- The body of a wafer robot's hand: clamps two opposite paddles and houses their hoses and electronics. Datum: the wrist's axis, and the paddles' top face.
- Paddles: 1.5 thick, 60 wide in y, starting at x ±13, on a plate 66 x 64 with M3 threads at (±19.5, ±22).
- Each paddle's vacuum hole opens upward at (±19, 0), and must join a hose barb with M3 screw, airtight.
- Cables and hoses come up at (0, 17). Four thin sensor leads come out from under the paddles at (±13, ±12), and must rise into the block too.
- Amplifier: 38 x 20 x 13 high, M2 screws at (±16, -48). Earth lead: M3 at (8, 27).
- Closed above by a flat lid.
- A 200 mm wafer lies level with the block; its edge comes to x = ±48.
- Payload 0.1 kg, 148 from the axis.
- 20 a year.

I mill one open box from 6061, 53 x 100 and 20.5 high. On its 4 mm floor the amplifier's top leaves 3.5 for leads under the lid.

The floor is the clamp. A ledge 2 thick carries it out to x = ±33, the edge of the plate below, so the paddles are gripped over 20 mm instead of 13.5; the wafer is still 15 away. At each vacuum hole the underside has a seat 6 across and 0.8 deep for an O-ring of 1 mm cord, squeezed by a fifth when the paddle screws are tightened. The barb screws into the floor right above it.

The long walls are 6 thick toward their ends, where the lid's M2 screws go in, and 3 in the middle, where the paddle screws' heads need the room. A 24 x 44 window lets cables and hoses through.

The model, in OpenSCAD:

```openscad
// Wrist block.

$fn = 96;
eps = 0.01;

PITCH = 0.4;  // M2
CLEAR = 3.4;  // M3
SEAL_CORD = 1;  // O-rings of the vacuum passages, squeezed by a fifth
SEAL_SEAT = 0.8;

function grid(us, vs) = [for (u = us, v = vs) [u, v]];
function both(size, about = 0) = [about - size, about + size];

WRIST_PLATE = [66, 64, 6];
PADDLE_Z = 902;
PADDLE_T = 1.5;
WRIST_X = 26.5;
WRIST_FRONT = -63;
WRIST_BACK = 37;
WRIST_TOP = 924;
WRIST_FLOOR = 4;
WRIST_LEDGE = [WRIST_PLATE[0] / 2, 30, 2];
WRIST_LID_SCREWS = grid(both(23.5), [34, -33]);
PADDLE_BOLTS = grid(both(19.5), both(22));
HAND_EARTH = [8, 27];
PADDLE_PORT_X = 19;
PADDLE_PORTS = grid(both(PADDLE_PORT_X), [0]);
AMPLIFIER_SCREWS = grid(both(16), [-48]);
WRIST_WINDOW = [24, 44];
PADDLE_SEAL = 4;
LEDGE_FILLET = 3.2;

WRIST_Z = PADDLE_Z + PADDLE_T;
h = WRIST_TOP - WRIST_Z;

module rounded(x0, x1, y0, y1, r) {
    translate([(x0 + x1) / 2, (y0 + y1) / 2])
        offset(r = r)
            square([x1 - x0 - 2 * r, y1 - y0 - 2 * r], center = true);
}

module block(x0, x1, y0, y1, z0, z1, r) {
    translate([0, 0, z0])
        linear_extrude(z1 - z0)
            rounded(x0, x1, y0, y1, r);
}

module holes(points, d, a, b) {
    for (p = points)
        translate([p[0], p[1], a])
            cylinder(d = d, h = b - a);
}

// Blind threads from mouth down to end, drilled two pitches deeper.
module tapped(points, m, mouth, end) {
    holes(points, m, end, mouth + eps);
    holes(points, m - PITCH, end - 2 * PITCH, end + eps);
}

// Fills the inner corner between the ledge and the side of the block.
module ledge_fillet() {
    r = LEDGE_FILLET;
    translate([WRIST_X, WRIST_LEDGE[1]])
        difference() {
            translate([-1, -1]) square(r + 1);
            translate([r, r]) circle(r);
        }
}

// clamps the paddles out to the edge of their seat
module ledge() {
    x = WRIST_LEDGE[0];
    y = WRIST_LEDGE[1];
    linear_extrude(WRIST_LEDGE[2]) {
        rounded(-x, x, -y, y, 2);
        for (i = [0, 1], j = [0, 1])
            mirror([i, 0]) mirror([0, j]) ledge_fillet();
    }
}

difference() {
    union() {
        block(-WRIST_X, WRIST_X, WRIST_FRONT, WRIST_BACK, 0, h, r = 2);
        ledge();
    }
    block(-WRIST_X + 6, WRIST_X - 6, WRIST_FRONT + 3, WRIST_BACK - 3, WRIST_FLOOR, h + eps, r = 3.2);
    block(-WRIST_X + 3, WRIST_X - 3, -28, 28, WRIST_FLOOR, h + eps, r = 3.2);
    block(-WRIST_WINDOW[0] / 2, WRIST_WINDOW[0] / 2, -WRIST_WINDOW[1] / 2, WRIST_WINDOW[1] / 2,
          -eps, WRIST_FLOOR + eps, r = 3.5);
    holes(PADDLE_BOLTS, CLEAR, -eps, WRIST_FLOOR + eps);
    holes(concat(PADDLE_PORTS, [HAND_EARTH]), 3, -eps, WRIST_FLOOR + eps);
    holes(PADDLE_PORTS, PADDLE_SEAL + 2 * SEAL_CORD, -eps, SEAL_SEAT);
    holes(AMPLIFIER_SCREWS, 2, -eps, WRIST_FLOOR + eps);
    tapped(WRIST_LID_SCREWS, 2, h, h - 6);
}
```
